This plate closes the front of a box column that carries one end of a laser cutter's bridge. The column is 520 mm deep, and its other three walls are 12 mm thick. The two side walls have their outer faces 420 mm apart, and the flanges above and below are 2008 mm apart, face to face. A guard rail's end plate is screwed to the front with two M8 screws. They lie 170 mm from the column's centreline, toward the middle of the machine, 224 and 268 mm above the foot flange, and the nearest hand hole is in the rear wall. The bridge's drive pushes crosswise with 3.8 kN, shared by two columns, 2080 mm above the foot, and the sway there should stay below 0.1 mm. Forty a year.

Stiffness sets the thickness here, since the stresses are only a few MPa. With 12 mm on all four walls, the column's second moment is (520 × 420³ − 496 × 396³) / 12 = 6.4×10⁸ mm⁴. Half the drive force then sways it by 1900 × 2080³ / (3 × 210,000 × 6.4×10⁸) = 0.04 mm, less than half of what is allowed.

The plate is laser-cut S235, 420 × 2008 mm. It lies on the edges of the side walls, flush with their outer faces, and fills the height between the flanges.

A nut inside would have to be held at arm's length through the rear wall's hand hole, so the guard rail's holes are tapped M8 through the 12 mm, one and a half diameters of thread. They sit 40 mm in from the plate's edge.

The model, in build123d:

```python
"""Column face, drawn where it stands in the machine, on the +y side: z = 0 is the floor and y = 0 the machine's middle.
The foot flange's upper face is at z = 544, the column's centreline at x = 4310, y = 1490, and the front looks toward -x."""

import functools
import math
from collections import Counter
from types import SimpleNamespace as Sizes
from build123d import *

def steps(count, pitch, middle=0):
    """Evenly spaced places about a middle."""
    return [middle + (k - (count - 1) / 2) * pitch for k in range(count)]


def grid(*axes):
    """All points with one coordinate from each list; a number counts as a list of one."""
    points = [()]
    for axis in axes:
        points = [(*p, v) for p in points for v in (axis if isinstance(axis, (list, tuple)) else [axis])]
    return points


def both(size):
    return (-size, size)


Z = Vector(0, 0, 1)
SAME = Rot(0, 0, 0)
ABOUT_Z = Rot(0, 0, 180)
HAND_HOLE = (150, 170)
HAND_SCREWS = grid(both(85), both(95))
SEAT = 24
WALL = 12
GUARD_Y = 1230
GUARD_Z = 790
GUARD_PLATE_HOLES = grid(90, both(22))
PLINTH_TOP = 520
COLUMN_X, COLUMN_Y, COLUMN = 4310, 1490, (520, 420)
BEAM_BOTTOM = 2600
COLUMN_HEIGHT = BEAM_BOTTOM - PLINTH_TOP - 3 * SEAT
COLUMN_HAND_HOLES = grid(-60, steps(4, 500, 1550))
STEEL = "mild steel S235"
GREY = "#b4b4b6 paint"
PIECES = {}


def piece(name, material=None, finish=None, **facts):
    """Enters a piece in the bill of materials, and builds it once."""
    def enter(build):
        made = {} if "bought" in facts else {"folder": name.lower().replace(" ", "_")}
        PIECES[name] = {**made, **{k: v for k, v in (("material", material), ("finish", finish)) if v}, **facts}

        @functools.cache
        @functools.wraps(build)
        def make():
            part = build()
            part.label = name
            return part
        return make
    return enter


def frame(origin, x, z):
    return Plane(origin=origin, x_dir=x, z_dir=z).location


def window(us, vs, radius=0, mode=Mode.SUBTRACT):
    """A rectangle between two pairs of coordinates, in the open sketch."""
    with Locations((sum(us) / 2, sum(vs) / 2)):
        size = abs(us[1] - us[0]), abs(vs[1] - vs[0])
        RectangleRounded(*size, radius, mode=mode) if radius else Rectangle(*size, mode=mode)


def blank(us, vs, radius=0):
    window(us, vs, radius, Mode.ADD)


def about(middle, size):
    return (middle - size / 2, middle + size / 2)


def holes(points, d):
    with Locations(*points):
        Circle(d / 2, mode=Mode.SUBTRACT)


def shifted(points, *by):
    return [tuple(a + b for a, b in zip(p, by)) for p in points]


def hand_holes(middles):
    """The windows and the threads for their covers, in the open sketch."""
    for u, v in middles:
        window(about(u, HAND_HOLE[0]), about(v, HAND_HOLE[1]), 20)
        holes(shifted(HAND_SCREWS, u, v), 5)


COLUMN_BASE = PLINTH_TOP + SEAT


def column_face(drilled, rear):
    """drilled: {diameter: places, outward and above the floor}."""
    with BuildPart() as part:
        with BuildSketch(Plane.YZ):
            blank(both(COLUMN[1] / 2), (0, COLUMN_HEIGHT))
            hand_holes(shifted(COLUMN_HAND_HOLES, 0, -COLUMN_BASE) if rear else [])
            for d, places in drilled.items():
                holes(shifted(places, 0, -COLUMN_BASE), d)
        extrude(amount=WALL / 2, both=True)
    return part.part


@piece("Column face", STEEL, GREY)
def make_column_face():
    return column_face({8: shifted(GUARD_PLATE_HOLES, GUARD_Y - COLUMN_Y, GUARD_Z)}, False)


COPIES, COUNT, JOINS = [], Counter(), []


class Unit:
    """A frame in which copies are placed. One with a name is built aside, and goes into its parent as a whole; a mirrored one lies on the near side."""

    def __init__(self, parent=None, place=SAME, name=None, body=None, way=Z, welded=False, mirrored=False):
        self.parent, self.name, self.way, self.welded = parent, name, way, welded
        self.place = parent.place * place if parent else place
        self.body = body or parent.body
        self.mirrored = mirrored or bool(parent and parent.mirrored)
        self.bench = self if name or not parent else parent.bench
        self.steps, self.copies = [], []

    def turn(self, way):
        way = (self.place * Pos(way)).position - self.place.position
        return across(way) if self.mirrored else way

    def point(self, *local):
        point = (self.place * Pos(*local)).position
        return across(point) if self.mirrored else point

    def locate(self, part, place):
        plane = Plane(self.place * place)
        if not self.mirrored:
            return plane.location
        flat = min(range(3), key=lambda k: abs(tuple(part.center())[k]))  # the piece's own plane of symmetry
        return frame(across(plane.origin), across(plane.x_dir) * (-1 if flat == 0 else 1), across(plane.z_dir) * (-1 if flat == 2 else 1))

    def open(self):
        """Enters a unit in its parent's order when its first piece is put."""
        if self.parent and self not in self.parent.bench.steps:
            self.parent.bench.open()
            self.parent.bench.steps.append(self)

    def hold(self, copy):
        self.copies.append(copy)
        if self.parent:
            self.parent.bench.hold(copy)

    def order(self):
        """The groups that are built aside for this unit, and its own steps."""
        groups, steps = [], []
        for step in self.steps:
            if isinstance(step, Unit):
                inner_groups, inner_steps = step.order()
                groups += [*inner_groups, {"group": step.name, "steps": inner_steps}]
                step = {"put": [f"@{step.name}"], **way_in(step, step.way, step.copies)}
            steps.append(step)
        return groups, steps


def across(v):
    return Vector(v.X, -v.Y, v.Z)


def rounded(v):
    return [round(c, 4) + 0 for c in v]


def way_in(unit, way, copies):
    """A list of moves, or one direction along which the copies go their own length."""
    if isinstance(way, list):
        return {"path": [rounded(unit.turn(move)) for move in way]}
    way = unit.turn(way).normalized()
    reach = [corner.dot(way) for copy in copies for corner in (copy.box.min, copy.box.max)]
    return {"from": rounded(way), "travel": math.ceil(max(reach) - min(reach)) + 20}


def touch(a, b, gap=0.15):
    overlap = sorted(min(a1, b1) - max(a0, b0) for a0, a1, b0, b1 in zip(a.box.min, a.box.max, b.box.min, b.box.max))
    return overlap[0] > -gap and overlap[1] > 1 and a.shape.distance_to(b.shape) < gap


def put(units, part, *places, way=None, together=False, **joins):
    """A copy at each place in each unit, as its next step. It comes from way, or else along its own z; joins name the pieces that it is glued, pressed or clamped to."""
    shapes = []
    for unit in units if isinstance(units, tuple) else (units,):
        bench, steps = unit.bench, {}
        bench.open()
        for place in places or [SAME]:
            COUNT[part.label] += 1
            shape = unit.locate(part, place) * part
            copy = Sizes(name=f"{part.label}-{COUNT[part.label]}", piece=part.label, shape=shape, box=shape.bounding_box(), body=unit.body)
            if bench.welded:
                JOINS.extend([copy.name, other.name, "weld"] for other in bench.copies if other.piece not in joins.get("clear_of", ()) and touch(copy, other))
            for kind, pieces in joins.items():
                JOINS.extend([copy.name, other.name, kind] for other in COPIES if kind != "clear_of" and other.piece in pieces and touch(copy, other))
            own_way = way(place) if callable(way) else way or Plane(place).z_dir
            steps.setdefault(str(way_in(unit, own_way, [copy])), {"put": [], **way_in(unit, own_way, [copy])})["put"].append(copy.name)
            COPIES.append(copy)
            bench.hold(copy)
            shapes.append(shape)
        if together:
            bench.steps[-1]["put"] += [name for step in steps.values() for name in step["put"]]
        else:
            bench.steps += steps.values()
    return shapes


MACHINE = Unit(body="bed")
COLUMN_PLACES = (Pos(COLUMN_X, COLUMN_Y, PLINTH_TOP), Pos(COLUMN_X, -COLUMN_Y, PLINTH_TOP) * ABOUT_Z)
COLUMNS = tuple(Unit(MACHINE, place, f"{side} column", welded=True) for side, place in zip(("far", "near"), COLUMN_PLACES))

result = [c for column, s in zip(COLUMNS, both(1)) for c in put(column, make_column_face(), Pos(s * (COLUMN[0] - WALL) / 2, 0, SEAT))][0]
```
